One stands on each side of a small robot's nose and keeps a pushed paper cup from sliding off sideways. It doesn't move. It also carries the robot's workshop theme.

- Datum: middle of its two M3 screw holes in the body's flat side wall, 14.5 mm apart, one above the other.
- The nose is 36 mm ahead of the datum; the claw must reach at least 30 mm past it.
- The wall supports it up to 17.6 mm ahead.
- The tyre begins 31.5 mm behind.
- The floor is 31.5 mm below; stay 8 mm clear of it.
- Load: a 10 N knock sideways near its front end, 68.5 mm ahead.
- Left and right are both needed, 3,000 a year in all. Used indoors by pupils.

I draw an open spanner, symmetrical about its long axis, so the same piece serves left and right. It is laser-cut from 3 mm frosted acrylic.

The pad is 28 × 26 mm and ends 15.5 mm ahead of the screws, still on the wall. From there a neck 15 mm high runs to the head. The knock bends the neck where it leaves the pad: 10 N × 53 mm = 530 N mm over 15 × 3² / 6 = 22.5 mm³, or 24 MPa. Acrylic bears about 70 MPa but is sensitive to notches, so the inner corners there are rounded at 1.5 mm.

The head has a radius of 21 mm, which leaves 10.5 mm to the floor. Its mouth is 15.5 mm wide and opens into a round of 9.5 mm radius. The jaw tips are rounded at 2.5 mm for pupils' hands and end about 37 mm past the nose.

The part in build123d (millimetres):

```python
"""Claw. An open spanner along X, from the middle of its two screws."""

from build123d import *

m3_hole = 3.4
acrylic = 3
claw_pitch = 14.5
claw_pad, claw_pad_back, claw_pad_r, claw_neck = (28, 26), 12.5, 3.5, 15
claw_reach, claw_r, claw_brow_r, claw_tip = 55.5, 21, 36, (74.5, 15)
jaw_x, jaw_r, jaw_gap, jaw_lip = 58, 9.5, 15.5, 68.5

with BuildPart() as claw:
    with BuildSketch() as outline:
        with BuildLine():
            CenterArc((claw_reach, 0), claw_r, 90, 90)
            RadiusArc((claw_reach, claw_r), claw_tip, claw_brow_r)
            Polyline(claw_tip, (jaw_lip, jaw_gap / 2), (jaw_x, jaw_gap / 2), (jaw_x, 0), (claw_reach - claw_r, 0))
        make_face()
        mirror(outline.sketch, Plane.XZ)
        with Locations((jaw_x, 0)):
            Circle(jaw_r, mode=Mode.SUBTRACT)
        Rectangle(claw_reach - claw_r + 5, claw_neck, align=(Align.MIN, Align.CENTER))
        with Locations((-claw_pad_back, 0)):
            RectangleRounded(*claw_pad, claw_pad_r, align=(Align.MIN, Align.CENTER))
        fillet(outline.vertices().filter_by(lambda v: v.X > jaw_x + 1), 2.5)
        fillet(outline.vertices().filter_by(lambda v: v.X < jaw_x - jaw_r and abs(abs(v.Y) - claw_neck / 2) < 0.01), acrylic / 2)
        with GridLocations(0, claw_pitch, 1, 2):
            Circle(m3_hole / 2, mode=Mode.SUBTRACT)
    extrude(amount=acrylic)

result = claw.part
```
